A food printer warms chocolate in a 60 ml syringe. The syringe sits in a screw-on barrel that the user removes by hand at every refill. This part holds the barrel, surrounds the syringe's upper end and spreads the heat.

Datum: the lower face of the insulating ring above, on the syringe's axis; z up.

- Ring: its pilot, 31.5 mm in diameter, reaches down to z = −4. Four M3 screws from below pass through on a 31 mm square into the motor above.
- Syringe: outside 31.4 mm, pushed in from below up to the pilot.
- Barrel: anodised aluminium, internal thread M38 × 2, 9.5 mm deep, mouth at z = −35.5. It must start easily and not seize.
- Film heater, 22 mm high, 15 W, made for a 38 mm diameter, between z = −7 and −33.
- Pressure in the syringe pulls the barrel down with 172 N.
- Chocolate at 30 to 33 °C; 400 a year.

Heat has to travel from the film down into the barrel, so the sleeve is aluminium 6061, turned with thread and bore in one chucking to keep them concentric.

The bore is 31.6 mm, 0.2 mm over the syringe, and a 20° funnel widens its lower mouth to 34.2 mm to lead the syringe in. Outside, a plain band of 38 mm diameter takes the heater. Below it come four turns of M38 × 2, then a plain nose, 5 mm long and 35.4 mm in diameter, which enters the barrel first and starts the thread square.

A flange, 50 mm across and 4 mm thick, carries the four screws. Without the groove beneath it, their heads would clear the sleeve by less than 0.2 mm. The thinnest ring under load, 35.4 over 31.6 mm, has 200 mm², so 172 N makes under 1 MPa.

Nickel plating keeps the thread from seizing in the anodised barrel. The thread is gauged 6e before plating, to leave room for the coats.

The part in FreeCAD (millimetres):

```python
"""Heat sleeve."""

import math
import FreeCAD as App
import Part
from FreeCAD import Vector

UP = Vector(0, 0, 1)
DOWN = Vector(0, 0, -1)
SIDES = (-1, 1)
CLEAR = {2.5: 2.7, 3: 3.4, 4: 4.5}
LEAD_IN = 0.4  # at the mouths of seats
MOTOR_HOLES = 31
RING_D = 50
SLEEVE_D, SLEEVE_BORE, SLEEVE_L, FLANGE_T = 38, 31.6, 49, 4
SLEEVE_THREAD = 8
RELIEF_W = 3.15
SLEEVE_NOSE, SLEEVE_MOUTH, FUNNEL = (35.4, 5), 34.2, 20  # the plain nose starts the thread square; funnels lead the syringe in


def grid(pitch, middle=(0, 0)):
    """The four corners of a hole pattern."""
    return [(middle[0] + a * pitch[0] / 2, middle[1] + b * pitch[1] / 2) for a in SIDES for b in SIDES]


def drill(shape, points, way, d, depth):
    """Holes that start at the points and go in along way."""
    return shape.cut([Part.makeCylinder(d / 2, depth, p, way) for p in points])


def funnel_length(mouth):
    return (mouth - SLEEVE_BORE) / 2 / math.tan(math.radians(FUNNEL))


def turned(*points):
    """Revolves an outline of (diameter, z) points about z."""
    outline = [Vector(d / 2, 0, z) for d, z in points]
    face = Part.Face(Part.makePolygon(outline + outline[:1]))
    return face.revolve(Vector(0, 0, 0), UP, 360)


MOTOR_GRID = grid((MOTOR_HOLES, MOTOR_HOLES))

root, nose = SLEEVE_NOSE
start, flank = nose - SLEEVE_L, (SLEEVE_D - root) / 2
relief, neck = start + SLEEVE_THREAD, -FLANGE_T - RELIEF_W
sleeve = turned((SLEEVE_BORE + 2 * LEAD_IN, 0), (SLEEVE_BORE, -LEAD_IN), (SLEEVE_BORE, funnel_length(SLEEVE_MOUTH) - SLEEVE_L), (SLEEVE_MOUTH, -SLEEVE_L),
                (root, -SLEEVE_L), (root, start), (SLEEVE_D, start + flank), (SLEEVE_D, relief), (root, relief), (root, relief + RELIEF_W),
                (SLEEVE_D, relief + RELIEF_W), (SLEEVE_D, neck), (root, neck), (root, -FLANGE_T), (RING_D, -FLANGE_T), (RING_D, 0))
sleeve = drill(sleeve, [Vector(x, y, 0) for x, y in MOTOR_GRID], DOWN, CLEAR[3], FLANGE_T)

result = sleeve
Part.show(result)
```
